- Job: carries the left rear motor of a six-rotor drone and ties it to the frame. 100 a year.
- Datum: the motor's axis; x runs along the outer arm toward the body, y toward the body's centreline.
- Motor seat: an 18 mm square tongue enters from the motor's side, from x = 24 to 55, with M3 screws from below at x = 33 and 48.
- The outer run follows x. The inner run stands 24 degrees to it, through (300, 41) and (475, 119), where M3 frame bolts pass in 6 mm sleeves that stand on the lower wall. It ends by (495, 128).
- Frame plates, 20 mm apart, close on its top and bottom from x = 105 inward.
- Three motor leads enter from below at x = 160 through a 12 mm grommet and run inside to the motor.
- A speed controller hangs below on M3 screws, put in from above, at (243, 16) and (280, 32).
- Load: 49 N upward at the motor. Outdoors, in rain.

The leads must run inside and the plates need flat faces to hold, so this is a square tube, 20 mm outside to fill the gap between them. I choose 6061-T6 with a 0.8 mm wall. The bore of 18.4 mm is 0.4 mm larger than the tongue, which leaves room for epoxy.

Outboard of the plates the tube works alone: 49 N x 105 mm / 378 mm3 = 14 MPa. Strength asks for no thicker wall.

One bend of 24 degrees joins the runs. Its radius is 100 mm, five times the tube's side, and it is formed over a mandrel so that the thin wall does not buckle. The outer wall stretches by 10 / 100 = 10%, about all that 6061-T6 bears before it cracks, so the tube is bent in the softer T4 temper and aged to T6 before it is drilled. The straights are 162 and 290 mm long.

Holes are drilled in a jig after bending. At the frame bolts the top wall has 6.1 mm for the sleeve and the bottom wall 3.4 mm, so the sleeve stands on metal. The controller's screws use the same pair: the head drops through the top and bears on the bottom wall.

The model, in FreeCAD:

```python
"""Left rear spar."""

import math

import FreeCAD as App
import Part
from FreeCAD import Vector

TUBE = 20
TUBE_WALL = 0.8
M3_CLEAR = 3.4
SLEEVE_HOLE = 6.1
LEAD_HOLE = 12
SPAR_START = 24
BEND_START, BEND_R, BEND_ANGLE, REAR_SPAR_TAIL = 186, 100, 24, 290
SEAT_SCREWS = (33, 48)
LEAD_STATION = 160
REAR_ESC = 38
REAR_BOLTS = (80, 272)
ESC_PITCH = 40
SIDES = (1, -1)
X_AXIS = Vector(1, 0, 0)
Z_AXIS = Vector(0, 0, 1)


def shift(x, y, z):
    return App.Placement(Vector(x, y, z), App.Rotation())


def past_bend():
    """From a rear arm's frame to the end of its spar's bend."""
    turn = App.Placement(Vector(0, 0, 0), App.Rotation(Z_AXIS, BEND_ANGLE))
    return shift(BEND_START, BEND_R, 0) * turn * shift(0, -BEND_R, 0)


def tube_section(x):
    half = TUBE / 2
    flat = half - TUBE_WALL
    mid = flat + TUBE_WALL * math.sqrt(0.5)
    side = Part.LineSegment(Vector(x, half, -flat), Vector(x, half, flat)).toShape()
    corner = Part.Arc(Vector(x, half, flat), Vector(x, mid, mid), Vector(x, flat, half)).toShape()
    edges = []
    for i in range(4):
        for edge in (side, corner):
            edges.append(edge.rotated(Vector(x, 0, 0), X_AXIS, 90 * i))
    outer = Part.Face(Part.Wire(edges))
    inner = Part.Face(Part.makePolygon([
        Vector(x, -flat, -flat),
        Vector(x, flat, -flat),
        Vector(x, flat, flat),
        Vector(x, -flat, flat),
        Vector(x, -flat, -flat),
    ]))
    return outer.cut(inner).Faces[0]


def tip_holes():
    """Holes of a spar (x, y, diameter, wall): 1 the top wall, -1 the bottom wall."""
    return [(s, 0, d, -1) for s, d in [*((s, M3_CLEAR) for s in SEAT_SCREWS), (LEAD_STATION, LEAD_HOLE)]]


def bolt_holes(place, stations):
    """A sleeve, or a screw's head, passes the top wall and bears on the bottom one."""
    holes = []
    for s in stations:
        p = place.multVec(Vector(s, 0, 0))
        holes += [(p.x, p.y, M3_CLEAR, -1), (p.x, p.y, SLEEVE_HOLE, 1)]
    return holes


def esc_holes(place):
    return bolt_holes(place, [s * ESC_PITCH / 2 for s in SIDES])


def rear_spar_holes():
    return tip_holes() + esc_holes(past_bend() * shift(REAR_ESC, 0, 0)) + bolt_holes(past_bend(), REAR_BOLTS)


def drilled(tube, holes):
    spar = tube
    for x, y, d, wall in holes:
        spar = spar.cut(Part.makeCylinder(d / 2, 2 * TUBE, Vector(x, y, 0), Vector(0, 0, wall)))
    return spar


def make_left_rear_spar():
    front = tube_section(SPAR_START).extrude(Vector(BEND_START - SPAR_START, 0, 0))
    bend = tube_section(BEND_START).revolve(Vector(BEND_START, BEND_R, 0), Z_AXIS, BEND_ANGLE)
    tail = tube_section(0).extrude(Vector(REAR_SPAR_TAIL, 0, 0)).transformed(past_bend().toMatrix())
    tube = front.multiFuse([bend, tail]).removeSplitter()
    return drilled(tube, rear_spar_holes())


result = make_left_rear_spar()
Part.show(result)
```
